This is the fixed ring of a cycloidal reducer. It holds the ring pins and bolts the unit to a robot arm. Heights are from its front joint face.

- Ring pins: 52, 3 mm diameter, picked 0.002 mm smaller than their grooves, 19.8 mm long, on a 92 mm circle between 8 and 28 mm. Each must be free to spin. The worst takes 540 N, rarely 860 N, from each of two 9 mm wide discs.
- Front: a bearing ring's 96 mm spigot, 7.9 mm long, with a 1 mm O-ring. Sixteen M4 screws on a 105 mm circle, from 15°, reach 7 mm in.
- Rear, at 31 mm: a cover's 96 mm spigot, 2.9 mm long, with an O-ring. M4 screws on 105 mm at 0, 60, 120, 240 and 300° reach 6.5 mm in.
- Arm: 115 H7 bore, mounting face at 19.5 mm. On a 126 mm circle the arm has M6 clearance holes every 30° from 0° and M6 threads midway, but 8 H7 dowel holes at 135° and 315°.
- Torque 500 N m, rarely 800.
- 800 a year.

The pins set the inside. I make the bore 92 mm, equal to the pin circle, so each pin lies in a half-round groove and the lobes hold it there. Groove pressure is 540 / (3 × 9) = 20 MPa, and 32 MPa in an emergency, which 42CrMo4 takes without hardening, so nothing distorts after cutting.

The case is turned from tube, and all 52 grooves are broached in one stroke, which keeps their spacing in the tool. The 96 mm spigot bores at both ends lie 0.5 mm outside the groove bottoms, so the broach passes freely. The front bore is then ground true to the grooves, because it centres the output bearing on them.

Outside, a 113 mm body passes through the arm's bore, followed by a 115 mm pilot 5 mm long and a 140 mm flange 11.5 mm thick. Grooves and flange are one piece, so the reaction torque crosses no joint. Both mouths have a step for the O-ring. The M4 threads are 9 mm long.

CAD program (CadQuery, mm):

```python
"""Pin case."""

import math
import cadquery as cq

EDGE, LEAD = 0.3, 0.5  # broken edge, lead-in chamfer
ROOT_R = 0.5  # inside corner between pilot and flange
FLOAT = 0.1  # end play
POINT_ANGLE = 140  # of the drills
PITCH = {4: 0.7, 5: 0.8, 6: 1, 10: 1.5}  # ISO metric coarse
CLEARANCE = {4: 4.3, 5: 5.5, 6: 6.6}  # ISO 273
GLAND_WIDTH = 1.3
GLAND_DEPTH = 0.8
CASE_AT = 25.5
PILOT_AT = 40
FLANGE_AT = 45
COVER_AT = 56.5
BODY_D = 113
PILOT_D = 115
FLANGE_D = 140
SPIGOT_D = 96  # centres the rings, case and cover on each other
SCREW_CIRCLE, CASE_SCREW = 105, 4
LONG_SCREWS = 16
LONG_SCREW_ANGLE = 15
CASE_THREAD_L = 9
MOUNT_CIRCLE, MOUNT_SCREW, MOUNT_HOLES = 126, 6, 12  # twelve tapped holes, and ten plain ones and two dowel holes between them
MOUNT_DOWEL_D, MOUNT_DOWEL_ANGLES = 8, (135, 315)  # H7, for ISO 8734 dowels
MOUNT_PLAIN_ANGLES = [(k + 0.5) * 360 / MOUNT_HOLES for k in range(MOUNT_HOLES)]
COVER_SCREW_ANGLES = (0, 60, 120, 240, 300)  # none at 180, where the motor adapter behind the cover is in the key's way
RING_PINS = 52
PIN_CIRCLE = 92
RING_PIN_D = 3
GROOVE_D = RING_PIN_D
DISC_W = 9
SPACER_W = 1.6
STAGE_AT = 33.5
STAGE_W = 2 * (DISC_W + 2 * FLOAT) + SPACER_W
STAGE_BACK_AT = STAGE_AT + STAGE_W


def gland(d, z, way):
    """A pilot bore's mouth at z with the step for an O-ring; the bore runs the given way from it."""
    corners = [(d + 2 * GLAND_WIDTH, z), (d + 2 * GLAND_WIDTH, z + way * GLAND_DEPTH), (d, z + way * GLAND_DEPTH, EDGE)]
    return corners[::way]


def from_face(start, corners):
    """The corners with z counted from a piece's own front face."""
    return [(c[0], c[1] - start, *c[2:]) for c in corners]


CASE_OUTSIDE = from_face(CASE_AT, [
    (BODY_D, CASE_AT, EDGE), (BODY_D, PILOT_AT), (PILOT_D, PILOT_AT, LEAD), (PILOT_D, FLANGE_AT), (FLANGE_D, FLANGE_AT, LEAD), (FLANGE_D, COVER_AT, LEAD)])
CASE_INSIDE = from_face(CASE_AT, [
    *gland(SPIGOT_D, CASE_AT, 1), (SPIGOT_D, STAGE_AT), (PIN_CIRCLE, STAGE_AT), (PIN_CIRCLE, STAGE_BACK_AT), (SPIGOT_D, STAGE_BACK_AT), *gland(SPIGOT_D, COVER_AT, -1)])


def outline(outside, inside):
    """The closed half section between two walls, as (radius, z), with its chamfers."""
    corners = [*outside, *reversed(inside)]
    places, points = [cq.Vector(c[0] / 2, c[1], 0) for c in corners], []
    for k, (corner, place) in enumerate(zip(corners, places)):
        size = corner[2] if len(corner) > 2 else 0
        neighbours = places[k - 1], places[(k + 1) % len(places)]
        points += [place + (n - place).normalized() * size for n in neighbours] if size > 0 else [place]
    return [(p.x, p.y) for p in points]


def turned(outside, inside=None):
    """The half section between two walls, revolved about Z."""
    inside = inside or [(0, outside[0][1]), (0, outside[-1][1])]
    return cq.Workplane("XZ").polyline(outline(outside, inside)).close().revolve(360, (0, 0, 0), (0, 1, 0))


def point_length(d):
    return d / 2 / math.tan(math.radians(POINT_ANGLE / 2))


def drilled_depth(size, thread_length):
    return thread_length + 2.5 * PITCH[size]


def mouth(size):
    return size + PITCH[size] * 2 / 3


def tapped_hole(size, length):
    """A countersunk blind thread, down from z = 0."""
    core, depth, countersink = size - PITCH[size], drilled_depth(size, length), mouth(size)
    corners = [(0, -depth - point_length(core)), (core, -depth), (core, -length), (size, -length), (size, (size - countersink) / 2), (countersink, 0)]
    return turned(corners, [(0, 0)])


def seat_hole(d, depth, chamfer_size=EDGE):
    """A flat-bottomed hole with a lead-in, down from z = 0."""
    return turned([(d, -depth), (d, -chamfer_size), (d + 2 * chamfer_size, 0)])


def polar(circle, angles):
    return [(circle / 2 * math.cos(math.radians(a)), circle / 2 * math.sin(math.radians(a))) for a in angles]


def spaced(count, start=0):
    return [start + k * 360 / count for k in range(count)]


def on_top(hole, z, points):
    return cq.Workplane("XY", origin=(0, 0, z)).pushPoints(points).eachpoint(hole.val().moved)


def on_underside(hole, z, points):
    return on_top(hole.rotate((0, 0, 0), (1, 0, 0), 180), z, points)


LONG_POINTS = polar(SCREW_CIRCLE, spaced(LONG_SCREWS, LONG_SCREW_ANGLE))
COVER_POINTS = polar(SCREW_CIRCLE, COVER_SCREW_ANGLES)
RING_PIN_POINTS = polar(PIN_CIRCLE, spaced(RING_PINS))
MOUNT_TAPPED_POINTS = polar(MOUNT_CIRCLE, spaced(MOUNT_HOLES))
MOUNT_PLAIN_POINTS = polar(MOUNT_CIRCLE, [a for a in MOUNT_PLAIN_ANGLES if a not in MOUNT_DOWEL_ANGLES])
MOUNT_DOWEL_POINTS = polar(MOUNT_CIRCLE, MOUNT_DOWEL_ANGLES)
MOUNT_HOLE_SETS = [(MOUNT_SCREW, MOUNT_TAPPED_POINTS), (CLEARANCE[MOUNT_SCREW], MOUNT_PLAIN_POINTS), (MOUNT_DOWEL_D, MOUNT_DOWEL_POINTS)]

case = (
    turned(CASE_OUTSIDE, CASE_INSIDE)
    .edges("%CIRCLE")
    .filter(lambda e: abs(e.radius() - PILOT_D / 2) < 0.01 and abs(e.Center().z - (FLANGE_AT - CASE_AT)) < 0.01)
    .fillet(ROOT_R)
)
case = case.cut(cq.Workplane("XY").pushPoints(RING_PIN_POINTS).circle(GROOVE_D / 2).extrude(COVER_AT - CASE_AT))
for d, points in MOUNT_HOLE_SETS:
    case = case.cut(on_underside(seat_hole(d, COVER_AT - FLANGE_AT), FLANGE_AT - CASE_AT, points))
case = case.cut(on_underside(tapped_hole(CASE_SCREW, CASE_THREAD_L), 0, LONG_POINTS))
case = case.cut(on_top(tapped_hole(CASE_SCREW, CASE_THREAD_L), COVER_AT - CASE_AT, COVER_POINTS))

result = case
```
